In a three-stage forklift mast, the middle frame runs inside the outer one and guides the inner one. This is its right upright; 120 are needed a year.

Datum: its outward face, its mid-plane, and the floor with the mast closed.
- Outward: two rollers run in the outer rail. Their stubs have 24 mm pilots, 12 mm behind the mid-plane, at heights 110 and 700 mm.
- A slide pad sits outward at 2,320 mm, on two M5 screws 30 mm above and below.
- Inward: the inner frame's rollers, 89.7 mm in diameter, run on the mid-plane between 17 and 47 mm from the datum face. They travel from 110 up to 2,300 mm and press forward or back with up to 18 kN each.
- The inner frame begins at 56 mm.
- Cross members are welded to the rear.
- Room in height: 50 to 2,400 mm.
- Cold, damp air, -25 °C.

One side has to carry roller stubs and the other has to be a track, which is what a channel does. At 120 a year a stock section, sawn and drilled, would avoid the cost of a special profile, but no standard channel fits: UPN 120 is 55 mm wide, with a 7 mm web and sloping 9 mm flanges. Unless a mill lists a mast section of the size below, with inside corners of 2 mm radius at most to clear the rollers, the rail has to be milled from 120 x 50 mm flat bar and straightened, which costs more. S355 welds readily to the cross members.

The channel is 120 mm deep, 48 mm wide and 15 mm thick. That leaves 90 mm between flanges for the 89.7 mm rollers, and 8 mm to the inner frame. The roller's end stays 2 mm off the web.

A roller presses a flange 17 mm from the web. If 80 mm of flange works with it, 18 kN gives 18,000 x 17 / (80 x 15² / 6) = 102 MPa.

The length is 2,318 mm, from 60 to 2,378 mm, which covers the whole roller travel. Two 24 mm holes through the web locate the stubs before welding, off-centre by the 12 mm asked. Two tapped M5 holes at 2,290 and 2,350 mm take the pad's screws.

The part in CadQuery (millimetres):

```python
"""Right middle rail."""

import cadquery as cq

RAIL_D = 120
RAIL_W = 48
RAIL_T = 15
STAGGER = 12
MIDDLE_Z = (60, 2378)
STAGE_ROLLERS = (110, 700)
STUB_PILOT = 24
RAIL_PAD_Z = 2320
RAIL_PAD_SCREWS = [(0, -30), (0, 30)]


def rail(heights):
    """A channel along z: the back of its web is x = 0, and it opens toward -x."""
    return (
        cq.Workplane("XY", origin=(0, 0, heights[0]))
        .polyline([
            (0, -RAIL_D / 2),
            (0, RAIL_D / 2),
            (-RAIL_W, RAIL_D / 2),
            (-RAIL_W, RAIL_D / 2 - RAIL_T),
            (-RAIL_T, RAIL_D / 2 - RAIL_T),
            (-RAIL_T, RAIL_T - RAIL_D / 2),
            (-RAIL_W, RAIL_T - RAIL_D / 2),
            (-RAIL_W, -RAIL_D / 2),
        ])
        .close()
        .extrude(heights[1] - heights[0])
    )


def drill(points, d, depth):
    return cq.Workplane("YZ").pushPoints(points).circle(d / 2).extrude(-depth)


hand = -1

result = (
    rail(MIDDLE_Z)
    .cut(drill([(hand * STAGGER, z) for z in STAGE_ROLLERS], STUB_PILOT, RAIL_T))
    .cut(drill([(u, RAIL_PAD_Z + v) for u, v in RAIL_PAD_SCREWS], 5, RAIL_T))
)
```
